- This plate closes the end of a tug's deck bay and forms the step down to the lower nose. The same piece must serve both ends.
- Datum: body centreline and floor. Side walls are 390.5 mm apart inside; one may be slotted for location, the other is laid on afterwards.
- Its top is flush with the deck at 280 mm. A folded cover in the nose is welded to its face, with its underside at 179 mm.
- Cable bundles 21 mm across pass at ±168 mm, 223 mm high.
- Five drive cables, up to 7.5 mm thick, pass side by side over a 57 mm width about the centre, 200 mm high.
- At one end, an upright 35 mm equipment rail is screwed on 100 mm to one side, with two M4 screws at heights of 196.5 and 221.5 mm. It carries 0.32 kg.
- Cables must not touch bare edges. 400 a year.

Nothing here is heavily loaded; the plate mainly ties the walls together and lets cables through. I laser cut it from 4.76 mm S235, which also gives the two M4 rail screws nearly seven turns of thread.

It is 101 mm high, from the cover's underside to the deck's top. Two 20 mm tabs on one edge place it in the slotted wall. The other edge is straight, for the wall that comes last.

The wall bundles get 28 mm holes, and the drive cables a 76 × 26 mm slot with round ends. Rubber grommets line all three and still leave about 25 mm and 73 × 23 mm free. The rail's threads are in every piece, so one part fits both ends. The edges are broken on a deburring machine, since the top edge stays exposed at the step.

CAD program (CadQuery, mm):

```python
"""End bulkhead. Drawn lying: x across the body, y up. Its top is the step between deck and nose."""

import cadquery as cq

T3 = 3.04
T5 = 4.76
HALF_W = 200
DECK_Z = 280
IN_W = HALF_W - T5
TENON = 20
END_TENON_ZS = (198, 254)
WELL_Z = 179
STEP_TOP = WELL_Z + T3
RUN_Y = 168
RUN_END_Z = 223
RUN_HOLE = 28
DUCT_Z, DUCT_W, DUCT_H = 200, 76, 26
TOP_HAT_HOLES = 25
BOX_Y = 100
RELAY_RAIL_L = 52
RELAY_RAIL_Z = STEP_TOP + RELAY_RAIL_L / 2 + 1
RAIL_SCREWS = [(0, s * TOP_HAT_HOLES / 2) for s in (-1, 1)]
RELAY_RAIL_SCREWS = [(-BOX_Y, RELAY_RAIL_Z + z) for _, z in RAIL_SCREWS]

bulkhead = (
    cq.Workplane("XY")
    .pushPoints([(0, WELL_Z)])
    .box(2 * IN_W, DECK_Z - WELL_Z, T5, centered=(True, False, False))
    .pushPoints([(IN_W, z) for z in END_TENON_ZS])
    .box(2 * T5, TENON, T5, centered=(True, True, False))
    .faces(">Z")
    .workplane(origin=(0, 0, T5))
    .pushPoints([(s * RUN_Y, RUN_END_Z) for s in (-1, 1)])
    .hole(RUN_HOLE)
    .pushPoints([(0, DUCT_Z)])
    .slot2D(DUCT_W, DUCT_H)
    .cutThruAll()
    .pushPoints(RELAY_RAIL_SCREWS)
    .hole(4)  # for the safety relay's rail
)

result = bulkhead
```
